Design the shaft that brings a belt's torque into the strain-wave reducer of a robot's elbow. Positions are along its axis from the reducer's mounting face, positive away from the reducer:

- wave generator, keyed bore 14: −12 to 3
- lip seal for a 15 shaft: 4 to 8
- bearing 15 × 24 × 5, inner ring 17.9 outside: 13 to 18
- pulley, keyed bore 15: 21 to 40, then a 2 mm spacer
- second such bearing: 42 to 47
- brake hub, keyed bore 15: 47 to 70
- encoder magnet, bore 15: 70 to 76

Keys are 5 × 5 × 12. An M5 screw with an 18 mm washer clamps each end. The first bearing is pressed on at the bench and needs a stop. Peak torque is 2 N m at up to 1,200 rpm, with grease on the reducer's side. 100 a year, two per machine.

Torque doesn't size this shaft. Even if only 11 mm of the 14 mm end counts beside its keyway, 2 N m gives about 8 MPa. The bores set the diameters, and I turn it from 303 stainless, which cuts well and doesn't rust under the seal.

It is 13.98 at the generator, 14.95 where the seal runs and 15 from 12 on. The first bearing goes on over the seal's stretch, and at 15 it would score the soft 303 there. At 14.95 it passes freely, and that still suits the seal. The only collar is 17.5 in diameter, from 18 to 21. It stops the first bearing on one side and the pulley on the other, and stays within the 17.9 inner ring, so it can't rub the outer one.

Three keyways are milled on one side, so the shaft isn't turned round between them. Both ends have M5 threads 11 deep. The shaft ends at −11.5 and 75.5, half a millimetre short of the parts on it, so the washers clamp those parts and not the shaft. At the generator that takes a square step at 3.5, from 13.98 to 14.95, with a 14 × 20 × 0.5 shim ring on it for the generator to sit against. On a cone from 13.98 at 3 to 15 at 4, a generator with a 0.5 mm chamfer in its bore would slide up 0.52 mm, and the washer would land on the shaft. The step alone wouldn't stop it either, as that chamfer opens the bore to 15. The ring ends 0.5 mm short of the seal. A tapered sleeve slipped over the 14 mm end leads the seal on. Then the ring goes on, and after it the key, which it couldn't pass.

The model, in build123d:

```python
"""Input shaft."""

from functools import cache
from build123d import *

LOWER_T = 44
PULLEY_Z = 21
INPUT_RING = 5
INPUT_RINGS_Z = (13, 42)
BEARING_CAP_T = 10
INPUT_BRAKE_T = 18
MAGNET_T = 6
END_THREAD = 11
UP = Vector(0, 0, 1)
DOWN = Vector(0, 0, -1)
AHEAD = Vector(1, 0, 0)
ON_END = (Align.CENTER, Align.CENTER, Align.MIN)
PITCH = {3: 0.5, 4: 0.7, 5: 0.8, 6: 1, 8: 1.25, 10: 1.5, 12: 1.75}


def frame(origin, z, x=None):
    return Plane(origin=origin, x_dir=x, z_dir=z).location


def outline(points, plane=Plane.XY):
    """A polygon; a third number on a corner is its radius."""
    flat = [tuple(p[:2]) for p in points]
    if sum(a[0] * b[1] - b[0] * a[1] for a, b in zip(flat, flat[1:] + flat[:1])) < 0:
        flat.reverse()
    with BuildSketch() as sketch:
        Polygon(*flat, align=None)
        for x, y, radius in (p for p in points if len(p) == 3):
            fillet(sketch.vertices().sort_by_distance((x, y, 0))[0], radius)
    return plane * sketch.sketch


def slot(x0, x1, y, wide, plane=Plane.XY):
    with BuildSketch() as sketch:
        with Locations(((x0 + x1) / 2, y)):
            SlotOverall(x1 - x0, wide)
    return plane * sketch.sketch


def boss(points, along, d, length, mode=Mode.ADD):
    with Locations(*[frame(p, along) for p in points]):
        Cylinder(d / 2, length, align=ON_END, mode=mode)


def drill(points, along, d, depth):
    boss(points, along, d, depth, Mode.SUBTRACT)


def tap(points, along, size, depth):
    """A blind thread, with its core drilled three pitches further."""
    drill(points, along, size, depth)
    drill(points, along, round(size - PITCH[size], 1), depth + 3 * PITCH[size])


def turned(profile):
    """Revolves (radius, z) points about z."""
    revolve(outline(profile, Plane.XZ), Axis.Z)


BEARING_CAP_TOP = LOWER_T + BEARING_CAP_T
KEY, KEY_LENGTH, KEY_SEAT = 5, 12, 4  # DIN 6885 A 5 x 5; on a 14 shaft the keyway's floor lies 4 from the axis
BRAKE_HUB_Z = (INPUT_RINGS_Z[1] + INPUT_RING, BEARING_CAP_TOP + INPUT_BRAKE_T - 2)
INPUT_ENDS = (-11.5, BRAKE_HUB_Z[1] + MAGNET_T - 0.5)
INPUT_KEYS = ((-4.5, KEY_SEAT), (30.5, KEY_SEAT + 0.5), (62, KEY_SEAT + 0.5))  # for the wave generator, the pulley and the brake
COLLAR_Z = INPUT_RINGS_Z[0] + INPUT_RING
# The wave generator's shim ring, 14 x 20 x 0.5, sits on the step at 3.5; the seal runs on 14.95, which the first bearing passes freely
INPUT_SHAFT = [(0, -11.5), (6.49, -11.5), (6.99, -11), (6.99, 3.5), (7.475, 3.5), (7.475, 12), (7.5, 12), (7.5, COLLAR_Z), (8.75, COLLAR_Z), (8.75, PULLEY_Z), (7.5, PULLEY_Z), (7.5, INPUT_ENDS[1] - 0.5), (7, INPUT_ENDS[1]), (0, INPUT_ENDS[1])]


def key_plan(z, x):
    return slot(z - KEY_LENGTH / 2, z + KEY_LENGTH / 2, 0, KEY, Plane(origin=(x, 0, 0), x_dir=UP, z_dir=AHEAD))


@cache
def make_input_shaft():
    """Carries the elbow's wave generator, pulley, brake hub and encoder magnet; z = 0 on the reducer's mounting face, positive away from the reducer"""
    with BuildPart() as part:
        turned(INPUT_SHAFT)
        for z, floor in INPUT_KEYS:
            extrude(key_plan(z, floor), KEY, mode=Mode.SUBTRACT)
        tap([(0, 0, INPUT_ENDS[0])], UP, 5, END_THREAD)
        tap([(0, 0, INPUT_ENDS[1])], DOWN, 5, END_THREAD)
    return part.part


result = make_input_shaft()
```
